Job: the plate between a swivelling gripper head and its slewing bearing. Measure from the swivel axis.

In front lies the head's flat rear plate, with two 6 mm dowels at 82 mm left and right; their distance may vary by 0.09 mm. Behind lies the bearing's outer ring, 135 mm across, with eight M8 threads on a 120 mm circle, the first at 3 o'clock. It must be centred. The screws come through the rear plate. The bearing's inner ring stands still; its screw heads lie on an 80 mm circle, are 14 mm across and stick 4.4 mm forward into your part.

The head's top edge is 84 mm above the axis. Hoses hang behind your part up to 133 mm above it, and the operator should see them from the front. A 40 kg shaft hangs 418 mm in front of the bearing. Weight counts. Five a year.

The hanging shaft tips the joint by 392 N × 0.418 m = 164 N m, which the eight screws clamp straight through this plate into the bearing. It therefore works mainly in compression, and 8 mm of 6061-T6 keeps it light. The profile is laser-cut; the bearing's seat, its screw holes and the dowels' hole and slot are machined in one set-up.

A seat 135.05 mm wide and 2 mm deep centres the bearing. The 102 mm bore clears the inner ring's screw heads by 4 mm. The left dowel gets a 6 mm reamed hole and the right one a slot, 8 × 6.05, pointing at it. The pair then goes in despite the 0.09 mm, and still sets the angle.

For the view of the hoses I cut an arch of 62 mm radius, from 80 to 138 mm above the axis. A 22 mm rim over it gives the 320 mm outside diameter. Two 26 mm sight holes stand beside it, and two side windows take out weight.

CAD program (CadQuery, mm):

```python
"""Ring, laid flat: from the swivel axis x points right and y up; z = 0 is the face on the bearing's side, and z points forward to the head."""

from math import sqrt
import cadquery as cq

LEAD_IN = 0.5
CLEAR = {4: 4.5, 5: 5.5, 6: 6.6, 8: 9, 10: 11}
DOWEL = 6
DOWEL_SLOT = (DOWEL + 2, DOWEL + 0.05)  # a pair's second dowel stands in a slot that points at the first, and only sets the angle
RING_D, RING_T, RING_BORE, RING_SEAT = 320, 8, 102, 135.05  # thickness, bore and seat
ARCH_R, ARCH_Z, ARCH_FOOT = 62, 76, 80  # centre and sill of the arch, above the axis
SIGHT_D, SIGHT_HOLES = 26, [(-83, 104), (83, 104)]
RING_DOWEL_X = [-82, 82]
RING_WINDOW_R, RING_WINDOW_X, RING_WINDOW_H = 145, 97, 130  # lightening
SLEW_STEP = 2
OUTER_PCD = 120


def seat(at, d, depth):
    """A round seat with its 45 degree lead-in at z = 0."""
    mouth = cq.Workplane("XY").center(*at).circle(d / 2 + LEAD_IN).extrude(LEAD_IN, taper=45)
    return cq.Workplane("XY").center(*at).circle(d / 2).extrude(depth).union(mouth)


def dowel_seats(hole, slot, depth):
    """The reamed hole and the slot for a pair of dowels along x, with their lead-ins at z = 0."""
    way = cq.Workplane("XY").center(*slot).slot2D(*DOWEL_SLOT).extrude(depth)
    mouth = (
        cq.Workplane("XY")
        .center(*slot)
        .slot2D(*[size + 2 * LEAD_IN for size in DOWEL_SLOT])
        .extrude(LEAD_IN, taper=45)
    )
    return seat(hole, DOWEL, depth).union(way).union(mouth)


ring = (
    cq.Workplane("XY")
    .circle(RING_D / 2)
    .circle(RING_BORE / 2)
    .extrude(RING_T)
)
sights = cq.Workplane("XY").pushPoints(SIGHT_HOLES).circle(SIGHT_D / 2).extrude(RING_T)
bolts = cq.Workplane("XY").polarArray(OUTER_PCD / 2, 0, 360, 8).circle(CLEAR[8] / 2).extrude(RING_T)

arch_x = sqrt(ARCH_R**2 - (ARCH_FOOT - ARCH_Z) ** 2)
arch = (
    cq.Workplane("XY")
    .moveTo(-arch_x, ARCH_FOOT)
    .threePointArc((0, ARCH_Z + ARCH_R), (arch_x, ARCH_FOOT))
    .close()
    .extrude(RING_T)
    .edges("|Z")
    .fillet(4)
)

window_y = RING_WINDOW_H / 2
window_x = sqrt(RING_WINDOW_R**2 - window_y**2)
window = (
    cq.Workplane("XY")
    .moveTo(RING_WINDOW_X, -window_y)
    .lineTo(window_x, -window_y)
    .threePointArc((RING_WINDOW_R, 0), (window_x, window_y))
    .lineTo(RING_WINDOW_X, window_y)
    .close()
    .extrude(RING_T)
    .edges("|Z")
    .fillet(RING_T)
)

result = (
    ring.cut(sights)
    .cut(bolts)
    .cut(arch)
    .cut(window)
    .cut(window.mirror("YZ"))
    .cut(seat((0, 0), RING_SEAT, SLEW_STEP))
    .cut(dowel_seats(*[(x, 0) for x in RING_DOWEL_X], RING_T))
)
```
